This part encloses the chip of a power diode and holds the glass ring through which the terminal leaves; it must stay gas-tight for 15 years between -40 and 150 °C. From the diode's mounting face, a steel ring 17 mm outside and 13.2 mm inside lies with its top at 3.2 mm, round a 13 mm copper boss that rises to 4.2 mm, and the glass, 10.5 mm in diameter with 9 ppm/K of expansion, occupies 8.5 to 10.7 mm and should end up in compression. Soldered parts inside rule out heating the whole assembly when it is closed; a live strap inside reaches 4.0 mm from the axis up to 7.3 mm and needs 1.5 mm of clearance, an 11/16 inch socket must pass outside, and the yearly number is 300,000.

To squeeze the glass, the metal must shrink more than 9 ppm/K. Mild steel does, at about 13, and it welds, so I use C10C.

The squeeze needs a thick rim: 2.25 mm wide and 2.4 mm high round the glass. A cup drawn from sheet would have its thin wall there too. Cold forming puts metal where it is wanted, and turning then trues the glass seat and the weld face. The wall below is 0.8 mm, with a 13.4 mm bore that clears the boss by 0.2 mm a side.

Closing is by a ring-shaped resistance weld, which heats only the joint. A flange, 17 mm across and 0.7 mm thick, takes the electrode. Under it, on a 15.8 mm circle, a pointed ridge 0.4 mm high concentrates the current and melts down to 0.15 mm high and 0.8 mm wide. The top ends at 10.9 mm, with a 0.2 mm lead-in for the glass.

The part in CadQuery (millimetres):

```python
"""Cap. Until it is welded, its ridge is pointed and stands higher.

The solid's z = 0 is the top of the steel ring, 3.2 mm above the diode's mounting face.
"""

from math import radians, tan
import cadquery as cq

HEX_H = 2.4
RING_D = 17
RING_T = 0.8
CAP_D, CAP_TOP_Z, CAP_EDGE_R = 15, 10.9, 0.4
FLANGE_T, FLANGE_CHAMFER = 0.7, 0.15
RIDGE_D, RIDGE_W, RIDGE_H = 15.8, 0.8, 0.15  # the weld ridge as the weld leaves it
POINT_H, POINT_ANGLE = 0.4, 84  # the same ridge as it is turned
CAP_BORE = 13.4
CAP_Z = HEX_H + RING_T
CAP_H = CAP_TOP_Z - CAP_Z
GLASS_D, GLASS_T, LEAD_IN = 10.5, 2.2, 0.2
GLASS_Z = CAP_TOP_Z - LEAD_IN - GLASS_T
ROOF_H = GLASS_Z - CAP_Z
welded = True

point_w = 2 * POINT_H * tan(radians(POINT_ANGLE / 2))
squashed = [(-RIDGE_W / 2 - RIDGE_H, 0), (-RIDGE_W / 2, RIDGE_H), (RIDGE_W / 2, RIDGE_H), (RIDGE_W / 2 + RIDGE_H, 0)]
pointed = [(-point_w / 2, 0), (0, POINT_H), (point_w / 2, 0)]
section = [
    (CAP_BORE / 2, RIDGE_H),
    *[(RIDGE_D / 2 + r, RIDGE_H - h) for r, h in (squashed if welded else pointed)],
    (RING_D / 2, RIDGE_H),
    (RING_D / 2, RIDGE_H + FLANGE_T - FLANGE_CHAMFER),
    (RING_D / 2 - FLANGE_CHAMFER, RIDGE_H + FLANGE_T),
    (CAP_D / 2, RIDGE_H + FLANGE_T),
    (CAP_D / 2, CAP_H),
    (GLASS_D / 2 + LEAD_IN, CAP_H),
    (GLASS_D / 2, CAP_H - LEAD_IN),
    (GLASS_D / 2, ROOF_H),
    (CAP_BORE / 2, ROOF_H),
]


def rim(diameter, z):
    """Picks the circular edge of this diameter at this height."""
    return lambda e: (
        e.geomType() == "CIRCLE" and abs(e.radius() - diameter / 2) < 1e-4 and abs(e.Center().z - z) < 1e-4
    )


cap = cq.Workplane("XZ").polyline(section).close().revolve(360, (0, 0, 0), (0, 1, 0))
for diameter, z in (CAP_D, CAP_H), (CAP_BORE, ROOF_H):
    cap = cap.edges().filter(rim(diameter, z)).fillet(CAP_EDGE_R)

result = cap
```
